- Floor of a battery cabinet, indoors; 600 a year.
- Datum: x centre line, y door front, z floor; deck top z 95.
- Load: 465 N of batteries, two rows back to back, 2 mm apart, ten 65 mm places from y 64; either row pressed inward alone, 245 N.
- Side panels x ±123.8, screws z 83: M4 at y 457.5 and ±278 from it, M5 at ±90, ±215.
- End panels y 40, 876.5; M4 at x ±70, z 106.5.
- Castors x ±85, y 107, 815; M6 on 46 x 70.
- M12 feet x ±106, y 420, bearing 242 kg, panels off.
- 1.5 mm tenons, 700 N each end: 10 along y at x ±101.25, y 57; 40 along x at x 0, y 751.25.
- Stay pin, 6 mm: x 40, y 20; 200 N.
- M6 earth stud x 14, y 826.
- Welded below: hat channel; 4 x 15 side bars, tapped for the side panels' screws; 6 mm castor pads, tapped M6; 6 mm foot bridges with M12 bosses.

One folded sheet can be the floor and also the fixing for all four covers round it. It is 2 mm DC01, punched, bent and zinc-plated; 600 a year don't justify a press tool.

The sides fold down 19 mm behind the skirt screws. The ends fold up 21 mm, with M4 collars 1.3 mm high: 3.3 mm of thread, where plain sheet gives 2.

Ten tabs, 2 mm thick and 8 mm high, are lanced up on the centre line, one for each pair of batteries. A row pressed in alone puts at most 245 N on the ten.

A tongue 36 mm wide runs 29 mm ahead of the front edge for the stay's pin. The front lip is interrupted there, so the tongue stays flat.

Slots of 11 x 2 and 41 x 2 mm locate the tenons before welding. On the feet, with the side panels off, I estimate 135 MPa, close to the softest DC01's yield: to be load-tested.

The model, in build123d:

```python
"""Base. Pan that carries the lowest tier: sides folded down for the skirts, ends folded up for the end panels, a tongue for the door's stay."""

from build123d import *

WIDTH = 250
HALF = WIDTH / 2
BODY_FRONT, BODY_REAR, BODY_BOTTOM = 35, 880, 93
BODY_MID = (BODY_FRONT + BODY_REAR) / 2
SKIN_T = 1.2
FRAME_T = 1.5
DECK_T = 2
COLLAR_H = 1.3  # drawn and tapped collars
CLEAR = {4: 4.5, 5: 5.5, 6: 6.6, 12: 13.5}  # ISO 273 medium
INNER = HALF - SKIN_T
FRONT_Y, REAR_Y = 38, 878  # the end panels' outer faces
FRAME_FRONT, FRAME_REAR = FRONT_Y + DECK_T, REAR_Y - FRAME_T
END_SCREW_X, END_SCREW_LOW = 70, 106.5
DECK_Z = BODY_BOTTOM + DECK_T
BASE_FLANGE_Z, BASE_FLANGE_YS = 76, (46, 858)
BASE_LIP_Z, BASE_LIP_W, RELIEF = 114, 200, 3
KEEL_YS = (97, 812)
BAY_YS = (64, 730)  # each side is open between post and bulkhead
POST_X = 102
BULKHEAD_Y = 752  # its rear face
POST_TENON, BULKHEAD_TENON, TENON_Y, MORTISE_W = 10, 40, 57, 2  # tabs that locate them in the deck
TOP_SCREW_Z, SKIRT_SCREW_Z = 857, 83
EDGE_SCREW_PITCH = 278
EDGE_SCREW_YS = [BODY_MID + k * EDGE_SCREW_PITCH for k in (-1, 0, 1)]
PALLET_HOLE_YS = [BODY_MID + d for d in (-215, -90, 90, 215)]
PIN_HOLE = 6.3
STAY_X, STAY_Y = 40, 20  # the stay's fixed pivot, on a tongue of the base
TONGUE_W, TONGUE_NOSE, TONGUE_R = 36, 9, 8
CASTOR_X, CASTOR_YS, CASTOR_H = 85, (107, 815), 87
CASTOR_HOLES = (46, 70)
CASTOR_T = 2.5
FOOT_X, FOOT_Y = 106, 420  # one under each side, against tipping
FOOT_THREAD = 12
BLOCK_W = 65
ROW_COUNT = 10
BLOCK_YS = [BAY_YS[0] + (k + 0.5) * BLOCK_W for k in range(ROW_COUNT)]
LANCE_W, LANCE_L = 20, 9  # the centre stops in each deck
ROW_X = DECK_T / 2  # a row's back lies against the centre stops
TERMINAL_Z = 285
DIN_D = 7.5
DIN_SETBACK = 53
DIN_Y = REAR_Y - DIN_SETBACK  # front face of the DIN rails' lips, behind the rear panel
SADDLE_Y = DIN_Y - DIN_D
EARTH_X, EARTH_DROP, BASE_STUD = 56, 56, (14, 826, BODY_BOTTOM)
RIGHT = (1, 0, 0)
FRONT = (0, -1, 0)
BACK = (0, 1, 0)
DOWN = (0, 0, -1)
UP = (0, 0, 1)
SIDES = (-1, 1)
ON, UNDER = (Align.CENTER, Align.CENTER, Align.MIN), (Align.CENTER, Align.CENTER, Align.MAX)


def span(size, middle=0):
    return middle - size / 2, middle + size / 2


def facing(way, points):
    """Places whose z axis points along way: a screw's head lies on that side."""
    return [Location(Plane(tuple(p), x_dir=BACK if way[0] else RIGHT, z_dir=way)) for p in points]


def raised(places, by):
    return [place * Pos(0, 0, by) for place in places]


def behind(places, depth):
    """The same axes, seen from the far face of the work."""
    return [place * Pos(0, 0, -depth) * Rot(180, 0, 0) for place in places]


def end_screws(way, y):
    return facing(way, [(s * END_SCREW_X, y, z) for z in (END_SCREW_LOW, TOP_SCREW_Z) for s in SIDES])


SIDE_BAR_TAPS = {**dict.fromkeys(EDGE_SCREW_YS, 4), **dict.fromkeys(PALLET_HOLE_YS, 5)}  # place along the skirt: thread
CASTORS = [(s * CASTOR_X, y) for y in CASTOR_YS for s in SIDES]
BOSSES = facing(UP, [(s * FOOT_X, FOOT_Y, CASTOR_H) for s in SIDES])
CASTOR_BOLTS = facing(DOWN, [(x + i * CASTOR_HOLES[0] / 2, y + j * CASTOR_HOLES[1] / 2, CASTOR_H - CASTOR_T) for x, y in CASTORS for i in SIDES for j in SIDES])
EARTH_STUDS = facing(BACK, [(s * EARTH_X, SADDLE_Y - FRAME_T, TERMINAL_Z - EARTH_DROP) for s in SIDES]) + facing(UP, [BASE_STUD])
EARTH_SEATS = raised(EARTH_STUDS[:2], FRAME_T) + raised(EARTH_STUDS[2:], DECK_T)
STAY_PIN = facing(DOWN, [(STAY_X, STAY_Y, BODY_BOTTOM)])


def outline(points, radii=None):
    """A closed sketch through points; radii: corner number to radius."""
    with BuildSketch() as sketch:
        with BuildLine():
            Polyline(*points, close=True)
        make_face()
        for corner, radius in (radii or {}).items():
            fillet(sketch.vertices().sort_by_distance((*points[corner], 0))[0], radius)
    return sketch.sketch


def bent(points, t):
    """The section of a folded sheet: one face runs through points, the metal lies to their left."""
    line = [Vector(p) for p in points]
    ways = [(b - a).normalized() for a, b in zip(line, line[1:])]
    lefts = [Vector(-w.Y, w.X) for w in ways]
    far = [p + (a + b) * (t / (1 + a.dot(b))) for p, a, b in zip(line, lefts[:1] + lefts, lefts + lefts[-1:])]
    radii = {}
    for k, (a, b) in enumerate(zip(ways, ways[1:]), 1):
        radii[k], radii[-1 - k] = (2 * t, t) if a.cross(b).Z > 0 else (t, 2 * t)
    return outline([(p.X, p.Y) for p in line + far[::-1]], radii)


def along_x(sketch, x0, x1, mode=Mode.ADD):
    """Extrudes a sketch drawn in (y, z)."""
    extrude(Plane.YZ.offset(x0) * sketch, x1 - x0, dir=RIGHT, mode=mode)


def along_y(sketch, y0, y1, mode=Mode.ADD):
    """Extrudes a sketch drawn in (x, z)."""
    extrude(Plane.XZ.offset(-y0) * sketch, y1 - y0, dir=BACK, mode=mode)


def along_z(sketch, z0, z1, mode=Mode.ADD):
    """Extrudes a sketch drawn in (x, y)."""
    extrude(Plane.XY.offset(z0) * sketch, z1 - z0, dir=UP, mode=mode)


def block(xs, ys, zs, mode=Mode.ADD):
    with Locations(tuple(sum(pair) / 2 for pair in (xs, ys, zs))):
        Box(*(abs(b - a) for a, b in (xs, ys, zs)), mode=mode)


def holes(places, d, depth=8):
    with Locations(*places):
        Cylinder(d / 2, depth, align=UNDER, mode=Mode.SUBTRACT)


def pegs(places, d, length):
    with Locations(*places):
        Cylinder(d / 2, length, align=ON)


def tapped_collars(places, d, t):
    """Collars drawn away from the face that the places lie on, and tapped."""
    pegs(behind(places, t), d + t, COLLAR_H)
    holes(places, d, t + COLLAR_H)


def centre_stops(top):
    """Tabs lanced up from a deck on its centre line, one between each two blocks that stand back to back."""
    under, tip = top - DECK_T, top - DECK_T / 2 + LANCE_L
    tab = outline([(-ROW_X, under), (ROW_X, under), (ROW_X, tip), (-ROW_X, tip)], {0: DECK_T / 2})
    for y in BLOCK_YS:
        block((-LANCE_L, 0), span(LANCE_W, y), (under, top), Mode.SUBTRACT)
        along_y(tab, *span(LANCE_W, y))


deck, (left, right), nose = (BODY_BOTTOM, DECK_Z), span(TONGUE_W, STAY_X), STAY_Y - TONGUE_NOSE
with BuildPart() as base:
    along_y(bent([(INNER, BASE_FLANGE_Z), (INNER, DECK_Z), (-INNER, DECK_Z), (-INNER, BASE_FLANGE_Z)], DECK_T), *BASE_FLANGE_YS)
    block(span(2 * INNER - 5 * DECK_T), (FRAME_FRONT, FRAME_REAR), deck)
    for y in (FRAME_FRONT, FRAME_REAR):
        block(span(BASE_LIP_W + 2 * RELIEF), span(6 * DECK_T, y), deck, Mode.SUBTRACT)
    along_x(bent([(FRAME_FRONT, BASE_LIP_Z), (FRAME_FRONT, BODY_BOTTOM), (FRAME_REAR, BODY_BOTTOM), (FRAME_REAR, BASE_LIP_Z)], DECK_T), *span(BASE_LIP_W))
    block((left - RELIEF, right + RELIEF), span(6 * DECK_T, FRAME_FRONT), (BODY_BOTTOM, BASE_LIP_Z), Mode.SUBTRACT)
    along_z(outline([(left, nose), (right, nose), (right, KEEL_YS[0]), (left, KEEL_YS[0])], {0: TONGUE_R, 1: TONGUE_R}), *deck)
    holes(STAY_PIN, PIN_HOLE)
    for y, d in SIDE_BAR_TAPS.items():
        holes(facing(RIGHT, [(INNER, y, SKIRT_SCREW_Z)]), CLEAR[d], WIDTH)
    tapped_collars(end_screws(FRONT, FRAME_FRONT)[:2] + end_screws(BACK, FRAME_REAR)[:2], 4, DECK_T)
    holes(CASTOR_BOLTS, CLEAR[6], 12)
    holes(raised(BOSSES, DECK_Z - CASTOR_H), CLEAR[FOOT_THREAD])
    with BuildSketch(Plane.XY.offset(BODY_BOTTOM)):  # mortises for posts and bulkhead
        with Locations(*[(s * (POST_X - FRAME_T / 2), TENON_Y) for s in SIDES]):
            SlotCenterToCenter(POST_TENON - 1, MORTISE_W, rotation=90)
        with Locations((0, BULKHEAD_Y - FRAME_T / 2)):
            SlotCenterToCenter(BULKHEAD_TENON - 1, MORTISE_W)
    extrude(amount=DECK_T, mode=Mode.SUBTRACT)
    holes(EARTH_SEATS[2:], 6)
    centre_stops(DECK_Z)

result = base.part
```
